Room air enters an instrument through a fan grille, and we need the dust filter for it. The user pulls it out sideways by hand, without tools, and pushes it back.

Datum is the fan's centre. The grille's slots fill a field 60 wide and 56 high. A cover forms a flat channel over it, 62.8 high, closed 40.1 to the right of the datum and open at the left, where the cover ends at 42. At the datum two round nibs stand in from top and bottom, 60 apart; they should hold the filter lightly, at about 1 N. The channel is 5.2 deep, of which a 1 mm stiffening frame, glued to your part's outer face, takes its share.

About 100 mm is free to the left of the cover. Air is 10 to 40 °C. Quantity: 1,000 a year, one per instrument.

Air must pass and dust must stay, and the piece has to be soft enough to slide past two nibs. Open foam does all three, and a steel-rule die cuts it in one stroke.

It is 4 thick. With the 1 mm frame that makes 5 in a 5.2 channel, so it slides without being squeezed flat.

The body is 82 x 62 and overlaps the slots by 3 above and below, and by 10 or more at the ends. At 62 high it has 0.4 clearance to the channel's edges, but each nib presses 1 mm into it. That is all the catch it needs; the pull of about 1 N is an estimate to be tested.

A tongue, 20 x 20, stands out of the cover's open side for finger and thumb. It makes the filter 102 long, slightly more than the free room, so its end is lifted as the body leaves the cover. All corners are rounded 3, so that the tongue doesn't start to tear at its root.

CAD program (CadQuery, mm):

```python
"""Filter, seen from outside: the tongue points left, to -X, and the frame is glued on at Z = 4.

The origin is the middle of the whole length, 11 left of the fan's centre when the filter is pushed home.
"""

import cadquery as cq

FILTER_L = 102
FILTER_W = 62
FILTER_T = 4
TONGUE_L = 20
TONGUE_W = 20


def filter_outline(width):
    """With a tongue to pull it by."""
    x0 = -FILTER_L / 2
    x1 = x0 + TONGUE_L
    x2 = FILTER_L / 2
    return cq.Workplane("XY").polyline(
        [
            (x2, -width / 2),
            (x2, width / 2),
            (x1, width / 2),
            (x1, TONGUE_W / 2),
            (x0, TONGUE_W / 2),
            (x0, -TONGUE_W / 2),
            (x1, -TONGUE_W / 2),
            (x1, -width / 2),
        ]
    ).close()


result = filter_outline(FILTER_W).extrude(FILTER_T).edges("|Z").fillet(3)
```
